A wheelchair's back cushion is soft foam with a flat back, 312 mm high and up to 366 wide. It needs something stiff behind it that ties it to the two uprights of the backrest.

Take the cushion's lower edge, its middle line and its flat back as datum. The uprights' inner faces stand 184 mm to each side of the middle. Each has two M6 threads, 21 mm behind the cushion's back, at heights 60 and 160. The cushion will be glued on.

A rider leaning back hard puts 500 N rearward on it, at worst at the very top edge. Seen from the front, the upper part should hide behind the cushion, which narrows to 332 mm at height 290. Rain and sun; 500 a year.

The cushion wants a flat face and the uprights want two side faces, so one folded U gives both. It is laser cut from 5052-H32, which takes the bends, and powder coated.

Its flanges stand 368 mm apart outside, 38 mm deep, and run from height 12 to 192, just past the upper screws. Above them only flat sheet remains, which narrows toward its top at height 296, with corners rounded to 40 mm, behind the cushion.

The end of the flanges is thus the weak line. 500 N at the top edge acts 120 mm above it: 60,000 / 880 = 68 MPa in 4 mm sheet, 330 mm wide. The load crowds toward the flange ends, for which I allow double, 136 MPa. The alloy yields at about 160. In 3 mm sheet the same sum gives 242.

A 12 mm round where each flange ends keeps a crack from starting there.

CAD program (CadQuery, mm):

```python
"""Back shell. In the back cushion's frame: x up, z forward."""

import cadquery as cq

CLEAR = {3: 3.4, 4: 4.5, 5: 5.5, 6: 6.6, 8: 9, 10: 11}
BEND_R = 4
BRACKET_Y = 184
BACK_SCREWS = ((-21, 60), (-21, 160))
BACK_FLANGE = 38
BACK_T, BACK_FLANGE_X, BACK_NOTCH_R = 4, (12, 192), 12  # the shell's sheet, its flanges' ends, and the round above them


y, (low, high) = BRACKET_Y, BACK_FLANGE_X
flat = y - BACK_T - BEND_R
side = [(low, flat), (high, flat), (high, 165), (296, 150)]

inside = (
    cq.Workplane("XY", origin=(low, 0, -BACK_FLANGE))
    .box(high - low, 2 * (y - BACK_T), BACK_FLANGE - BACK_T, centered=(False, True, False))
    .edges("|X and >Z")
    .fillet(BEND_R)
)
part = (
    cq.Workplane("XY", origin=(low, 0, -BACK_FLANGE))
    .box(high - low, 2 * y, BACK_FLANGE, centered=(False, True, False))
    .edges("|X and >Z")
    .fillet(BEND_R + BACK_T)
    .cut(inside)
    .edges("|Y and <Z")
    .fillet(12)
)

plate = (
    cq.Workplane("XY", origin=(0, 0, -BACK_T))
    .polyline([(up, -out) for up, out in side] + side[::-1])
    .close()
    .extrude(BACK_T)
    .edges("|Z and >X")
    .fillet(40)
    .edges(cq.selectors.BoxSelector((high - 1, -166, -BACK_T - 1), (high + 1, 166, 1)))
    .fillet(BACK_NOTCH_R)
)

screws = (
    cq.Workplane("XZ")
    .pushPoints([(up, out) for out, up in BACK_SCREWS])
    .circle(CLEAR[6] / 2)
    .extrude(200, both=True)
)

result = part.union(plate).cut(screws)
```
